Close the rod end of a hydraulic balancing cylinder and guide its rod. The rod is 32 mm, hard-chromed, and strokes up to 272 mm at up to half a metre a second, all day. Oil stands at up to 211 bar.

The cylinder's head is a steel block with a 58 mm bore. Its outer face, 100 mm wide, has four M10 threads, 22 deep, on an 86 mm circle. An oil port crosses the bore from 19.5 mm below that face. Outside, the rod's eye comes no nearer than 139 mm to the face.

Use a standard rod seal, 32 x 42 x 8, and a standard O-ring in the bore. Both ends of the cylinder swivel, so the rod brings little side load. Dust and spatter outside. One for each robot, 300 a year.

One turned piece can guide, seal and close. I choose cast iron from continuous-cast bar: the chromed rod runs well on it, so no separate bush is needed. The bore is 32.1 mm and 47 long, one and a half rod diameters, which keeps the rod straight.

A spigot 15 mm deep enters the 58 mm bore and stops 4.5 mm short of the port. The rod seal lies in a pocket at its inner end, 42 mm across and 8 deep. Oil pressure pushes it against the pocket's shoulder, so it needs no retainer. Outside, a groove 52.2 mm in diameter and 5 wide takes a 3.55 mm O-ring, squeezed by 18 per cent.

Pressure tries to push the gland out with 1,838 mm² x 21.1 MPa = 39 kN, or 10 kN a screw; four M10 bear that. The flange is 104 mm across and 16 thick. Beyond it a nose of 31 mm carries the long bore, and has a pocket 45 mm across and 7 deep in its outer end for a press-in wiper, 32 x 45 x 7. Without a wiper, the rod would drag dust and spatter into the bore and the seal at every stroke. A nose of 24 mm would leave only 40 mm of bore beside that pocket; this one keeps all 47 mm, and the rod's eye stays 92 mm off the nose. The outside is painted. The seal's life in dust is still to be tested.

CAD program (CadQuery, mm):

```python
"""Gland. z = 0 is the spigot's inner end, and z runs outward; the block's outer face lies at z = 15."""

import cadquery as cq

CLEAR = {3: 3.4, 5: 5.5, 6: 6.6, 8: 9, 10: 11, 12: 13.5, 16: 17.5, 20: 22, 24: 25}
PLAY = 0.04
GLAND_BORE = 58

edge = 0.5
spigot = (GLAND_BORE - PLAY) / 2
flange = 104 / 2
nose = 56 / 2

outside = [
    (spigot - edge, 0),
    (spigot, edge),
    (spigot, 15),
    (flange - edge, 15),
    (flange, 15 + edge),
    (flange, 31 - edge),
    (flange - edge, 31),
    (nose, 31),
    (nose, 62 - edge),
    (nose - edge, 62),
]

# Inside, from the oil outward: the rod seal's pocket, the rod's bore, the wiper's pocket
seal = 42 / 2
rod = 32.1 / 2
wiper = 45 / 2

inside = [
    (seal + edge, 0),
    (seal, edge),
    (seal, 8),
    (rod + edge, 8),
    (rod, 8 + edge),
    (rod, 55 - edge),
    (rod + edge, 55),
    (wiper, 55),
    (wiper, 62 - edge),
    (wiper + edge, 62),
]

groove = cq.Workplane("XY", origin=(0, 0, 5)).circle(flange + 1).circle(52.2 / 2).extrude(5)

result = (
    cq.Workplane("XZ")
    .polyline(outside + inside[::-1])
    .close()
    .revolve(360, (0, 0), (0, 1))
    .cut(groove)
    .copyWorkplane(cq.Workplane("XY", origin=(0, 0, 31)))
    .polarArray(86 / 2, 45, 360, 4)
    .hole(CLEAR[10], 17)
)
```
